Please design the upper shell and nose of a small robot's camera head. Datum: spine at the first link's wheel plane; x forward, z up.

- The lower shell, 58 × 54 mm outside, takes over below z = 0 as far as x = 110, and has the back wall up to x = 20.5. Its screw seats are at z = −21, x = 48 and 103, y = ±22; M3 screws come from below.
- Camera: board front at x = 113, holes on a 22 mm square, lens 14 mm across on the spine, tip at x = 135.
- Range sensor: 5.3 mm body, 3 mm mouth, looking forward at z = −12, front at x = 128.
- Whip aerial: 2.2 mm, foot at x = 116.5, z = 15.5, rising forward at 45°.
- An equipment tray hangs from two M3 screws at x = 30 and 100, y = 0; its top is at z = 25.

The nose meets rubble first. Ten a year, opened for service.

Ten a year, with bosses in three directions, calls for PA12 powder printing. The shell is open below, so the powder falls out.

Walls are 2 mm, but 1.6 mm along the nose's top and bottom edges, which are rounded outside and sharp inside. The box bevels into a nose 44 × 40 mm that ends at x = 130, with 11 mm corners that slide off obstacles. The lens stands 5 mm proud, which keeps the nose out of its view but, on a plain nose, would let the lens meet rubble first. So the nose has an upright rib on each side of the lens, 3 mm thick and 16 mm tall, with its inner face at y = ±9 and its tip at x = 137, 2 mm ahead of the lens. The ribs stay outside a 120° view; stones under about 40 mm, and sharp ends, can still reach the lens between them.

Four 7.5 mm posts run from the roof to z = −21, each with a 4 mm hole for a brass insert, since bare nylon threads would wear with repeated opening. Four 5.5 mm bosses behind the nose wall set the camera board at x = 113 and take tapping screws.

The lens hole is 14.6 mm, crossed by a 2 × 23 mm slot. At its lower end a 3 mm port serves the range sensor, which is glued into a ring 2 mm deep. The whip is glued into a sloping 2.4 mm socket.

The part in FreeCAD (millimetres):

```python
"""Head lid."""

import math

import FreeCAD as App
import Part
from FreeCAD import Vector

COLLAR_W = 36
WALL = 2
FACE = COLLAR_W / 2
PLAY, RIB = 0.3, 1.5  # round printed seats; inner walls
M3_CLEAR = 3.4
HEAD_W, HEAD_H, HEAD_END, HEAD_BEVEL, HEAD_EDGE = 58, 54, 117, 5, 3
HEAD_BACK, HEAD_SEAM, HEAD_TAPER = 2.5, 110, 4
NOSE_W, NOSE_H, NOSE_END, NOSE_R, NOSE_EDGE = 44, 40, 130, 11, 3
LENS_D = 14
LENS_NOTCH = (2, 23)
GUARD_T, GUARD_H, GUARD_GAP, GUARD_END = 3, 16, 18, 137  # ribs beside the lens, whose tip is at 135
WHIP = [(120, 19), (148, 47), (167, 77)]  # straight through the nose, then curving up
WHIP_D, WHIP_IN = 2.2, 5
POST_D = 7.5
SEAT_H = 6
INSERT_D = 4
INSERT_HOLE = 6.5
BOSS_D, TAPPING_HOLE, TAPPING_DEPTH = 5.5, 1.7, 6.5
HEAD_POSTS = [(x, y) for x in (48, 103) for y in (-22, 22)]
ROOF_SCREWS = (30, 100)  # on the centre line; they hold the tray
CAMERA_HOLES = 22
CAMERA_X = 113
SONAR_D = 5.3
SONAR_SEAT = 2
SONAR_PORT, SONAR_Z = 3, -12  # it looks ahead through the lower end of the lens's notch
FORWARD = Vector(1, 0, 0)


def corners(x, y, at=(0, 0)):
    return [(at[0] + i * x / 2, at[1] + j * y / 2) for i in (-1, 1) for j in (-1, 1)]


def rounded(x, width, height, radius):
    """A rounded rectangle square to the spine at x."""
    y, z = width / 2, height / 2
    a, b = y - radius, z - radius
    d = radius * math.sqrt(0.5)

    def line(*points):
        return Part.LineSegment(*[Vector(x, *p) for p in points]).toShape()

    def arc(*points):
        return Part.Arc(*[Vector(x, *p) for p in points]).toShape()

    return Part.Wire([
        line((-a, -z), (a, -z)),
        arc((a, -z), (a + d, -b - d), (y, -b)),
        line((y, -b), (y, b)),
        arc((y, b), (a + d, b + d), (a, z)),
        line((a, z), (-a, z)),
        arc((-a, z), (-a - d, b + d), (-y, b)),
        line((-y, b), (-y, -b)),
        arc((-y, -b), (-a - d, -b - d), (-a, -z)),
    ])


def head_skin(inset=0):
    """The head's outside, or with an inset the room inside it."""
    start = FACE + (HEAD_BACK if inset else 0)
    length = HEAD_END - HEAD_BEVEL - FACE - (HEAD_BACK + 0.8 if inset else 0)
    width, height, edge = HEAD_W - 2 * inset, HEAD_H - 2 * inset, HEAD_EDGE - inset
    box = Part.Face(rounded(start, width, height, edge)).extrude(FORWARD * length)
    box_end = rounded(start + length, width, height, edge)
    front = rounded(HEAD_END - inset, width - 2 * HEAD_TAPER, height - 2 * HEAD_TAPER, edge)
    bevel = Part.makeLoft([box_end, front], True, True)

    nose_l = NOSE_END - HEAD_END + HEAD_BEVEL
    nose_w, nose_h = NOSE_W - 2 * inset, NOSE_H - 2 * inset
    nose_end = NOSE_END - inset
    nose = Part.makeBox(nose_l, nose_w, nose_h, Vector(nose_end - nose_l, -nose_w / 2, -nose_h / 2))
    upright = [e for e in nose.Edges if abs(e.CenterOfMass.z) < 0.1 and e.CenterOfMass.x > nose_end - 0.1]
    nose = nose.makeFillet(NOSE_R - inset, upright)
    if not inset:
        rims = [e for e in nose.Edges if abs(e.CenterOfMass.z) > 1 and e.CenterOfMass.x > HEAD_END - HEAD_BEVEL + 0.1]
        nose = nose.makeFillet(NOSE_EDGE, rims)
    return box.fuse(bevel).fuse(nose).removeSplitter()


def head_base_zone():
    """What belongs to the head's base: the back wall, and the lower half up to the seam behind the nose."""
    outline = [(0, -HEAD_H), (HEAD_SEAM, -HEAD_H), (HEAD_SEAM, 0), (FACE + HEAD_BACK, 0), (FACE + HEAD_BACK, HEAD_H), (0, HEAD_H), (0, -HEAD_H)]
    wire = Part.makePolygon([Vector(x, -HEAD_W, z) for x, z in outline])
    return Part.Face(wire).extrude(Vector(0, 2 * HEAD_W, 0))


WHIP_WAY = Vector(WHIP[1][0] - WHIP[0][0], 0, WHIP[1][1] - WHIP[0][1])
WHIP_WAY.normalize()
WHIP_FOOT = Vector(WHIP[0][0], 0, WHIP[0][1]) - WHIP_WAY * WHIP_IN

ceiling, seat = HEAD_H / 2 - WALL, -HEAD_H / 2 + SEAT_H
lid = head_skin().cut(head_skin(WALL)).cut(head_base_zone())

posts = [Part.makeCylinder(POST_D / 2, ceiling - seat + 1, Vector(x, y, seat)) for x, y in HEAD_POSTS]
inserts = [Part.makeCylinder(INSERT_D / 2, INSERT_HOLE, Vector(x, y, seat)) for x, y in HEAD_POSTS]
lid = lid.fuse(posts).removeSplitter().cut(inserts)

lid = lid.cut([Part.makeCylinder(M3_CLEAR / 2, WALL, Vector(x, 0, ceiling)) for x in ROOF_SCREWS])

camera = [Vector(CAMERA_X, y, z) for y, z in corners(CAMERA_HOLES, CAMERA_HOLES)]
bosses = [Part.makeCylinder(BOSS_D / 2, NOSE_END - CAMERA_X - 1, p, FORWARD) for p in camera]
tapping = [Part.makeCylinder(TAPPING_HOLE / 2, TAPPING_DEPTH, p, FORWARD) for p in camera]
lid = lid.fuse(bosses).removeSplitter().cut(tapping)

# seat for the range sensor's horn
sonar = Vector(NOSE_END - WALL - SONAR_SEAT, 0, SONAR_Z)
horn = Part.makeCylinder(SONAR_D / 2 + RIB, SONAR_SEAT, sonar, FORWARD)
horn = horn.cut(Part.makeCylinder(SONAR_D / 2 + 0.1, SONAR_SEAT, sonar, FORWARD))
lid = lid.fuse(horn).removeSplitter()

notch_w, notch_h = LENS_NOTCH
inside = NOSE_END - WALL
straight = notch_h - notch_w
openings = Part.makeCylinder(LENS_D / 2 + PLAY, WALL, Vector(inside, 0, 0), FORWARD).multiFuse([
    Part.makeBox(WALL, notch_w, straight, Vector(inside, -notch_w / 2, -straight / 2)),
    Part.makeCylinder(notch_w / 2, WALL, Vector(inside, 0, -straight / 2), FORWARD),
    Part.makeCylinder(notch_w / 2, WALL, Vector(inside, 0, straight / 2), FORWARD),
    Part.makeCylinder(SONAR_PORT / 2, WALL, Vector(inside, 0, SONAR_Z), FORWARD),
]).removeSplitter()
lid = lid.cut(openings)

# ribs that meet rubble before the lens does, rooted in the nose's wall
guard = Part.Face(rounded(NOSE_END - WALL / 2, GUARD_T, GUARD_H, 1))
guard = guard.extrude(FORWARD * (GUARD_END - NOSE_END + WALL / 2))
guards = [guard.translated(Vector(0, side * (GUARD_GAP + GUARD_T) / 2, 0)) for side in (-1, 1)]
lid = lid.fuse(guards).removeSplitter()

# socket for the antenna's foot
socket = Part.makeCylinder(WHIP_D / 2 + RIB, 2 * WHIP_IN, WHIP_FOOT, WHIP_WAY)
socket = socket.common(head_skin(WALL / 2))
lid = lid.fuse(socket).removeSplitter()
lid = lid.cut(Part.makeCylinder(WHIP_D / 2 + 0.1, 2 * WHIP_IN + 2, WHIP_FOOT, WHIP_WAY))

result = lid.removeSplitter()
Part.show(result)
```
